Loose motor leads, the thinnest 1 mm across, run close round a spinning brake disc and must not touch its rim or slip in beside it. Design a guard. The fixed brake plate's rear face is zero; the plate is 72 mm across and 4.5 thick, with ears of 5.7 mm radius round three 7 mm spacers on a 76 mm circle at 60, 180 and 300 degrees. The disc is 68 mm across and fills 0 to 4 mm. Behind it an armature 85 mm across, notched round the spacers, draws back 0.15 mm to free the disc, and comes forward by some 0.15 mm as the disc wears. A fourth notch, 7 mm wide at 0 degrees, reaches in to radius 34.5 and lets the brake coil's leads through. Leads pass at radius 37.5 and beyond between the spacers, and the housing's wall is at 44.5. It reaches about 120 °C; 6,000 a year.

The space is a narrow ring with lobes and skirts, so it is moulded, in PPS with 40% glass for the heat. It parts at the face on the brake plate, with 1 degree of draft on the ring and on the skirts. Straight skirts would scrape along the mould for all their 2 mm; the draft takes 0.03 mm a side off their tips.

The wall is about 2.2 mm thick, 70 mm inside and 74.5 outside. That keeps it some 0.9 mm off the disc and just inside the leads. It is 3.6 mm high, which leaves a slit to the armature of 0.4 mm with the brake closed and 0.55 mm while the disc spins: too narrow for a 1 mm lead, yet the 0.4 mm is over twice what wear will close, and a worn disc still leaves a slit of 0.25 mm. At the leads' notch the armature's edge lies 0.5 mm further in than the ring's, so the way in is √(0.5² + 0.55²) = 0.74 mm while both lie central. The draft leaves the ring 0.14 mm of play at its foot, and the armature has 0.08 mm on the spacers; together they open the way in to √(0.72² + 0.55²) = 0.91 mm at most, still too narrow for a lead. That sets the height: with a ring 0.2 mm lower the way in would be √(0.72² + 0.75²) = 1.04 mm, and a lead could slip through.

Three lobes of the plate's own ear radius reach round the spacers with 0.2 mm of play. With the armature behind, they keep the ring captive, so it needs no screws; a little glue stops rattling. Between the spacers, three skirts 2 mm long hang over the plate's rim and centre the ring.

CAD program (FreeCAD, mm):

```python
"""Brake guard ring. It covers the gap round the friction disc, and keeps the leads off its rim. Three lobes reach round the spacers, and three skirts bear on the brake plate's rim."""

import math
import FreeCAD as App
import Part
from FreeCAD import Vector

BRAKE_PCD = 76
DISC_T = 4
BRAKE_PLATE_D = 72
BRAKE_EAR_R = 5.7
GUARD_D, GUARD_BORE, GUARD_PLAY, GUARD_DRAFT = 74.5, 70, 0.2, 1
GUARD_SLIT = 0.4  # to the armature: more than the disc wears, and too little for the thinnest lead, even at the leads' notch
GUARD_SKIRT_L, GUARD_SKIRT_CUT_R = 2, 11
SPACER_D = 7
SPACER_ANGLES = (60, 180, 300)


def polar(r, angle):
    return Vector(r * math.cos(math.radians(angle)), r * math.sin(math.radians(angle)), 0)


def arc(centre, r, start, end):
    points = [centre + polar(r, a) for a in (start, (start + end) / 2, end)]
    return Part.Arc(*points).toShape()


def bearings(r, spacer_r):
    """Angles, from a spacer's radial line, at which the ring's centre and the spacer's see the point at these distances from them."""
    c = BRAKE_PCD / 2
    from_ring = math.acos((r**2 + c**2 - spacer_r**2) / (2 * r * c))
    from_spacer = math.pi - math.acos((spacer_r**2 + c**2 - r**2) / (2 * spacer_r * c))
    return math.degrees(from_ring), math.degrees(from_spacer)


def rim(inset):
    r, fillet = GUARD_D / 2, 1
    p, q = bearings(r + fillet, BRAKE_EAR_R + fillet)
    edges = []
    for a in SPACER_ANGLES:
        edges += [
            arc(polar(r + fillet, a - p), fillet + inset, a + 180 - p, a + 180 - q),
            arc(polar(BRAKE_PCD / 2, a), BRAKE_EAR_R - inset, a - q, a + q),
            arc(polar(r + fillet, a + p), fillet + inset, a + 180 + q, a + 180 + p),
            arc(Vector(), r - inset, a + p, a + 120 - p),
        ]
    return Part.Wire(edges)


def opening(inset):
    r, fillet = GUARD_BORE / 2, 1
    slot_r = SPACER_D / 2 + GUARD_PLAY
    p = math.degrees(math.asin((slot_r + fillet) / (r + fillet)))
    edges = []
    for a in SPACER_ANGLES:
        spacer = polar(BRAKE_PCD / 2, a)
        before, after = polar(r + fillet, a - p), polar(r + fillet, a + p)
        side = polar(slot_r - inset, a + 90)
        to_side = polar(fillet + inset, a + 90)
        edges += [
            arc(before, fillet + inset, a + 180 - p, a + 90),
            Part.LineSegment(before + to_side, spacer - side).toShape(),
            arc(spacer, slot_r - inset, a - 90, a + 90),
            Part.LineSegment(spacer + side, after - to_side).toShape(),
            arc(after, fillet + inset, a + 270, a + 180 + p),
            arc(Vector(), r - inset, a + p, a + 120 - p),
        ]
    return Part.Wire(edges)


def skirt(a, inset):
    """Skirt from the spacer at angle a to the next one."""
    b = a + 120
    outer_r, inner_r, fillet = GUARD_D / 2, BRAKE_PLATE_D / 2 + GUARD_PLAY, 0.3
    ro, ri = outer_r - fillet, inner_r + fillet
    po, qo = bearings(ro, GUARD_SKIRT_CUT_R + fillet)
    pi, qi = bearings(ri, GUARD_SKIRT_CUT_R + fillet)
    corner_r = fillet - inset
    cut_r = GUARD_SKIRT_CUT_R + inset
    return Part.Wire([
        arc(Vector(), outer_r - inset, a + po, b - po),
        arc(polar(ro, b - po), corner_r, b - po, b + 180 - qo),
        arc(polar(BRAKE_PCD / 2, b), cut_r, b - qo, b - qi),
        arc(polar(ri, b - pi), corner_r, b + 180 - qi, b + 180 - pi),
        arc(Vector(), inner_r + inset, b - pi, a + pi),
        arc(polar(ri, a + pi), corner_r, a + 180 + pi, a + 180 + qi),
        arc(polar(BRAKE_PCD / 2, a), cut_r, a + qi, a + qo),
        arc(polar(ro, a + po), corner_r, a + 180 + qo, a + 360 + po),
    ])


def drafted(profile, z, length):
    """Solid from the full profile at z, narrowing by the draft along its length."""
    inset = abs(length) * math.tan(math.radians(GUARD_DRAFT))
    start = profile(0).translated(Vector(0, 0, z))
    end = profile(inset).translated(Vector(0, 0, z + length))
    return Part.makeLoft([start, end], True, True)


height = DISC_T - GUARD_SLIT
guard = drafted(rim, 0, height)
guard = guard.cut(drafted(opening, height, -height))
skirts = [drafted(lambda inset: skirt(a, inset), 0, -GUARD_SKIRT_L) for a in SPACER_ANGLES]
guard = guard.multiFuse(skirts).removeSplitter()

result = guard
Part.show(result)
```
